- Small gear of a two-step idler in a robotic digit. It passes torque from a larger wheel, fixed to it, on to the joint's wheel.
- Datum: the gear chamber's inner face, z = 0; its outer face is at z = 5.4.
- Pin: fixed, 2 mm across, right through the chamber. A bronze bush, 3.02 mm outside and 5 mm long, runs on it and is pressed into this part.
- Joint wheel: 32 teeth, module 0.5, profile shift -0.3, from z = 0.7 to 2.7, axis 11.0 mm away. Ratio 12:32.
- Larger wheel: 2 mm thick, bore 4.78 mm, seated from z = 3.1 to 5.1.
- Torque: 0.072 N m at peak. Greased.
- 100 a year.

Twelve teeth are few, and without correction a hob would cut into their roots. A profile shift of +0.3 just avoids this, since the limit is (17 - 12) / 17 = 0.29. It also balances the mating wheel's -0.3, so the centres stay at 11.0 mm.

At peak the teeth carry 0.072 / 0.003 = 24 N, so the gear is tempered 42CrMo4, turned and then hobbed.

- The teeth are 2.9 mm wide and overlap the 2 mm joint wheel on both sides.
- The hub is 4.8 mm across, below the 5.05 mm root circle, so the hob runs out freely over it. It is a 0.02 mm press in the larger wheel, and has a lead-in.
- The 3.0 mm bore grips the bush and leaves 1.0 mm of steel under the teeth.
- The length is 5.0 mm, which leaves 0.4 mm of end play in the chamber.

The part in FreeCAD (millimetres):

```python
"""Idler pinion. Its toothed end is at z = 0 here, which is z = 0.2 from the chamber's inner face with the end play shared evenly."""

import math
import FreeCAD as App
import Part
from FreeCAD import Vector

LEAD = 0.3  # lead-in of the hub's end; the bore has none
MODULE, SHIFT, BACKLASH = 0.5, 0.3, 0.04
PINION_Z = 12
PINION_W = 2.9
PINION_L = 5
PINION_HUB_D = 4.8
IDLER_BUSH_SEAT = 3


def toward(angle, radius=1):
    return Vector(radius * math.cos(math.radians(angle)), radius * math.sin(math.radians(angle)), 0)


def post(at, d, height, bevel):
    shaft = Part.makeCylinder(d / 2, height - bevel, at)
    end = Part.makeCone(d / 2, d / 2 - bevel, bevel, at + Vector(0, 0, height - bevel))
    return shaft.fuse(end)


def half_tooth(teeth, module, shift, radius, thinner):
    """Half the angle of a 20 degree involute tooth at that radius."""
    pressure, base = math.radians(20), module * teeth / 2 * math.cos(math.radians(20))
    there = math.acos(min(base / radius, 1))
    return math.degrees((math.pi / 2 + 2 * shift * math.tan(pressure) - thinner / module) / teeth + math.tan(pressure) - pressure - math.tan(there) + there)


def tip_radius(teeth, module, shift):
    return module * (teeth / 2 + 1 + shift)


def spur(teeth, module, shift):
    """A spur gear with a tooth on +x."""
    top = tip_radius(teeth, module, shift)
    root = top - 2.25 * module
    foot = max(root, module * teeth / 2 * math.cos(math.radians(20)))
    flank = [(half_tooth(teeth, module, shift, r, BACKLASH), r) for r in (foot, (foot + top) / 2, top)]
    edges, pitch = [], 360 / teeth
    for k in range(teeth):
        up = [toward(k * pitch - a, r) for a, r in flank]
        down = [toward(k * pitch + a, r) for a, r in flank[::-1]]
        floor = [toward(k * pitch + a, root) for a in (flank[0][0], pitch / 2, pitch - flank[0][0])]
        edges += [Part.Arc(*p).toShape() for p in (up, (up[-1], toward(k * pitch, top), down[0]), down)]
        if foot > root:
            edges.append(Part.LineSegment(down[-1], floor[0]).toShape())
        edges.append(Part.Arc(*floor).toShape())
        if foot > root:
            edges.append(Part.LineSegment(floor[-1], toward((k + 1) * pitch - flank[0][0], foot)).toShape())
    return Part.Face(Part.Wire(edges))


def pinion(teeth, length):
    toothed = spur(teeth, MODULE, SHIFT).extrude(Vector(0, 0, PINION_W))
    hub = post(Vector(0, 0, PINION_W), PINION_HUB_D, length - PINION_W, LEAD)
    return toothed.fuse(hub).removeSplitter()


gear = pinion(PINION_Z, PINION_L)
gear = gear.cut(Part.makeCylinder(IDLER_BUSH_SEAT / 2, PINION_L))

result = gear
Part.show(result)
```
